One side of a tilting camera pod is driven. The other side hangs on this part, through which all the pod's wires pass. Lengths count from the arm's face, positive into the arm.
- Pod: two half shells clamp a 16 mm diameter, and their end wall runs from -0.5 to -8. An M2 screw comes in radially at -4, and its tip stops 4 from the axis.
- Arm: a smooth bore of 19, with a bearing of 10 x 19 x 5 from 4 to 9. Only its inner ring, up to 12.9 across, may be touched.
- A soft O-ring, 16 x 1.5, must keep splashes from the bearing.
- Wires: six thin ones and two twisted pairs, which twist by 90 degrees each way.
- Load: less than 0.2 kg, and 0.06 N m of seal drag.
- 80 a year.

Loads are tiny here, so the wires and the seal set the shape. A 7 mm bore runs right through, with chamfered ends, and gives the wires room to twist. It still leaves 1.5 of wall under the bearing.

The part is turned from aluminium. The pod end is 16 across and 8 long, with a radial M2 thread at -4. The screw stops 0.5 short of the bore, so it can't touch a wire.

Next comes a flange of 18.7, which nearly fills the arm's bore. A groove in it, 1.9 wide and 16.4 across at the bottom, traps the O-ring between two walls and squeezes it by about 14%. A shoulder of 12 meets only the bearing's inner ring. The journal is 9.98, so it slides in by hand and is held with retaining compound. Hard anodising resists wear where the ring rubs.

CAD program (CadQuery, mm):

```python
"""Idle pivot."""

import cadquery as cq

SLIP = 0.02  # off the shaft
LEAD_IN, EDGE_BREAK = 0.5, 0.3
TILT_BEARING, TILT_BEARING_IN = (10, 19, 5), 4  # 6800
SLEEVE_D = 22
PIVOT_D, PIVOT_IN, PIVOT_OUT, PIVOT_FLANGE_D, PIVOT_FLANGE, PIVOT_SHOULDER = 16, 8, 9.5, 18.7, 3.7, 12
PIVOT_SCREW, PIVOT_BORE = 4, 7
SEAL_LAND_D = 16.4
TILT_GLAND_Z = 1
TILT_GLAND_W = 1.9


def section(points):
    """A half section of (radius, height) points, to revolve."""
    return cq.Workplane("XZ").polyline(points).close()


bore_d = PIVOT_BORE

flange, journal, c, e = PIVOT_FLANGE_D / 2, (TILT_BEARING[0] - SLIP) / 2, LEAD_IN, EDGE_BREAK
pivot = section([
    (bore_d / 2 + c, -PIVOT_IN), (PIVOT_D / 2 - c, -PIVOT_IN), (PIVOT_D / 2, c - PIVOT_IN), (PIVOT_D / 2, 0), (flange - e, 0), (flange, c),
    (flange, PIVOT_FLANGE), (PIVOT_SHOULDER / 2, PIVOT_FLANGE), (PIVOT_SHOULDER / 2, TILT_BEARING_IN), (journal, TILT_BEARING_IN), (journal, PIVOT_OUT - c),
    (journal - c, PIVOT_OUT), (bore_d / 2 + c, PIVOT_OUT), (bore_d / 2, PIVOT_OUT - c), (bore_d / 2, c - PIVOT_IN),
]).revolve(360, (0, 0), (0, 1))

# the O-ring's gland
gland = cq.Workplane("XY", origin=(0, 0, TILT_GLAND_Z)).circle(SLEEVE_D / 2).circle(SEAL_LAND_D / 2).extrude(TILT_GLAND_W)
# M2
screw = cq.Workplane("YZ", origin=(0, 0, -PIVOT_SCREW)).circle(1).extrude(PIVOT_D)

result = pivot.cut(gland).cut(screw)
```
